Background: a 241 kg spray drone stands on two of these, one on each side, on stubble, furrows and trailer decks.

Requirements:
- It lies in a plane that leans 12.5° outward toward the ground.
- It hangs from two sleeves of 45.4 mm bore, centred 319 mm above the ground and 328 mm fore and aft of the middle. Their axes splay 21.5° outward from the plane's upright.
- Each sleeve is 128 mm long. It may enter each sleeve from below, to 18 mm short of the centre. A 5 mm cross pin sits 31 mm below the centre, square to the sleeve and to the level crossbar.
- It must stand steady where the ground is raised under the middle, by up to 100 mm.
- Landing at 2 g: 2.4 kN on each side of the aircraft.
- It must slide over stubble without digging in.
- 400 a year, exposed to mud and fertiliser.

A straight runner would rock on any lump under its middle. This one touches the ground at two round feet, 572 mm apart, and its middle rises 123 mm in its own plane, about 120 mm above the ground.

It is one 6061 tube, 45 × 2.5 mm, with no welds or loose feet. From each sleeve it runs down, turns under in a 110 mm radius, climbs at 45° and levels out. The large radius lets the foot ride over stubble, and all four bends share it, so one bending tool does the whole part. The tube is solution treated, bent while it is still soft, then aged to T6.

The worst place is the outside of the foot bend, about 0.11 m from the contact. Each foot takes half of the 2.4 kN, so 1.2 kN × 0.11 m = 132 N m, or 39 MPa in a straight tube. A thin tube flattens as its bend is loaded, which here raises the peak in its wall about 2.3 times, to 90 MPa. Half the aircraft's landing load on one foot would bring about 180 MPa, under the 240 MPa at which T6 yields. A 2 mm wall would save 0.24 kg, but such a landing would bring it to about 260 MPa and could leave a slight set in the bend.

The ends reach 46 mm into the sleeves and are drilled for the pins after bending. The tube is powder coated on the outside. Water and fertiliser run in at the sleeves, and without a drain they would stand in both feet on bare metal. So each foot has a 6 mm hole through its underside, drilled after bending and before coating. The skid's lean puts the hole's centre 5 mm outward of the line that touches the ground, so a hard deck doesn't close it, and less than 0.1 mm of water stays behind. Mud can plug it, so it is cleared whenever the aircraft is washed.

CAD program (build123d, mm):

```python
"""Skid, in its own leaning plane: X runs fore and aft from the middle, Y up the plane and Z outward.
The origin is 634 mm above the ground; the sleeves' centres lie at Y = -322.6."""

import math
from build123d import *

LEG_D, SKID_WALL, LEG_BEND_R = 45, 2.5, 110
LEG_TOP, LEG_LEAN, LEG_SPLAY = (207.5, 634), 12.5, 21.5
BAR_Y = 328
BAR_Z = 319
SKID_HUMP, SKID_RISE = 123, 45
TEE_GAP = 18
TEE_PIN = 31
LEG_DROP = (LEG_TOP[1] - BAR_Z) / math.cos(math.radians(LEG_LEAN))
UP = (0, 0, 1)
ADD = Mode.ADD
CUT = Mode.SUBTRACT


def sin(degrees):
    return math.sin(math.radians(degrees))


def cos(degrees):
    return math.cos(math.radians(degrees))


def tan(degrees):
    return math.tan(math.radians(degrees))


def outline(corners):
    """A face through corners (u, v), or (u, v, radius) where they are rounded."""
    points, spans = [Vector(*c[:2]) for c in corners], []
    for k, corner in enumerate(corners):
        back, on = ((points[(k + step) % len(points)] - points[k]).normalized() for step in (-1, 1))
        radius, half = corner[2] if len(corner) > 2 else 0, back.get_angle(on) / 2
        reach = radius / tan(half)
        spans.append([points[k] + back * reach, points[k] + (back + on).normalized() * (radius / sin(half) - radius), points[k] + on * reach] if radius else [points[k]])
    edges = []
    for span, following in zip(spans, spans[1:] + spans[:1]):
        if len(span) > 1:
            edges.append(Edge.make_three_point_arc(*span))
        if (following[0] - span[-1]).length > 1e-6:
            edges.append(Edge.make_line(span[-1], following[0]))
    face = Face(Wire(edges))
    return face if face.normal_at().Z > 0 else -face


def spun(profile, at=(0, 0, 0), along=UP, mode=ADD):
    """Revolves (radius, height) corners about an axis."""
    return add(Plane(at, z_dir=along) * Solid.revolve(Plane.XZ * outline(profile), 360, Axis.Z), mode=mode)


def hole(at, along, d, depth, **more):
    """One drilled hole; depth is that of the full diameter."""
    return dict(at=list(at), along=list(along), d=d, depth=depth, **more)


def drill(holes):
    for h in holes:
        r, wide, length = h["d"] / 2, h.get("tap", h.get("ream", h["d"])) / 2, h.get("tap_depth", h["depth"])
        sink = h.get("countersink", 0) / 2
        mouth = [(sink, -0.5), (sink, 0), (wide, sink - wide)] if sink else [(wide, -0.5)]
        step = [(r, length)] * (wide > r) + [(r, h["depth"])] * (h["depth"] > length)
        spun([(0, -0.5), *mouth, (wide, length), *step, (0, h["depth"] + r / tan(59))], h["at"], h["along"], CUT)


def bent_path(start, heading, moves):
    """A plane path from (straight, turn to the left) moves, with bends of radius LEG_BEND_R."""
    point, edges = Vector(*start), []
    for feed, turn in moves:
        way = Vector(cos(heading), sin(heading))
        edges.append(Edge.make_line(point, point := point + way * feed))
        if turn:
            centre = point + Vector(-way.Y, way.X) * math.copysign(LEG_BEND_R, turn)
            stops = [centre + (point - centre).rotate(Axis.Z, turn * f) for f in (0, 0.5, 1)]
            edges.append(Edge.make_three_point_arc(*stops))
            point, heading = stops[-1], heading + turn
    return Wire(edges)


def pipe(path, outer, bore):
    with BuildSketch(Plane(path @ 0, z_dir=path % 0)) as section:
        Circle(outer / 2)
        Circle(bore / 2, mode=CUT)
    return sweep(section.sketch, path)


LEG_CORNER = BAR_Y - LEG_DROP * tan(LEG_SPLAY)
LEG_BEND = 90 - LEG_SPLAY
FOOT_DROP = (LEG_TOP[1] - LEG_D / 2) / cos(LEG_LEAN) - LEG_BEND_R
FOOT_Y = LEG_CORNER + FOOT_DROP * tan(LEG_SPLAY) - LEG_BEND_R / cos(LEG_SPLAY)
SKID_STRAIGHT = (FOOT_DROP - LEG_BEND_R * sin(LEG_SPLAY) - LEG_DROP) / cos(LEG_SPLAY) - TEE_GAP
SKID_SLOPE = (SKID_HUMP - 2 * LEG_BEND_R * (1 - cos(SKID_RISE))) / sin(SKID_RISE)
SKID_FLAT = 2 * (FOOT_Y - 2 * LEG_BEND_R * sin(SKID_RISE) - SKID_SLOPE * cos(SKID_RISE))
FOOT_BEND = 90 + LEG_SPLAY + SKID_RISE
SKID_START = (-BAR_Y - TEE_GAP * sin(LEG_SPLAY), -LEG_DROP - TEE_GAP * cos(LEG_SPLAY))
SKID_MOVES = [(SKID_STRAIGHT, FOOT_BEND), (SKID_SLOPE, -SKID_RISE), (SKID_FLAT, -SKID_RISE), (SKID_SLOPE, FOOT_BEND), (SKID_STRAIGHT, 0)]
LEG_PLANE = Plane((LEG_TOP[0], 0, LEG_TOP[1]), x_dir=(0, 1, 0), z_dir=(cos(LEG_LEAN), 0, sin(LEG_LEAN)))
SPRING_PIN_D = 5
SKID_DRAIN_D = 6
# One under each foot, in the skid's plane: the lean keeps it just clear of the ground contact
SKID_DRAINS = [hole((x, -FOOT_DROP - LEG_BEND_R - LEG_D / 2, 0), (0, 1, 0), SKID_DRAIN_D, SKID_WALL + 1) for x in (-FOOT_Y, FOOT_Y)]


def tee_frame(end):
    """A sleeve's frame, in the skid's plane: Z up the sleeve, X outward from the aircraft, Y along the pin."""
    up = Vector(-end * sin(LEG_SPLAY), cos(LEG_SPLAY), 0)
    bar = LEG_PLANE.to_local_coords(LEG_PLANE.origin + Vector(1, 0, 0))
    return Plane((end * BAR_Y, -LEG_DROP, 0), x_dir=bar - up * bar.dot(up), z_dir=up)


def leg_holes(height):
    frames = [tee_frame(end) for end in (1, -1)]
    return [hole(f.from_local_coords((0, -LEG_D / 2, height)), f.y_dir, SPRING_PIN_D, LEG_D + 1) for f in frames]


with BuildPart() as skid:
    pipe(bent_path(SKID_START, 180 + LEG_BEND, SKID_MOVES), LEG_D, LEG_D - 2 * SKID_WALL)
    drill([*leg_holes(-TEE_PIN), *SKID_DRAINS])

result = skid.part
```
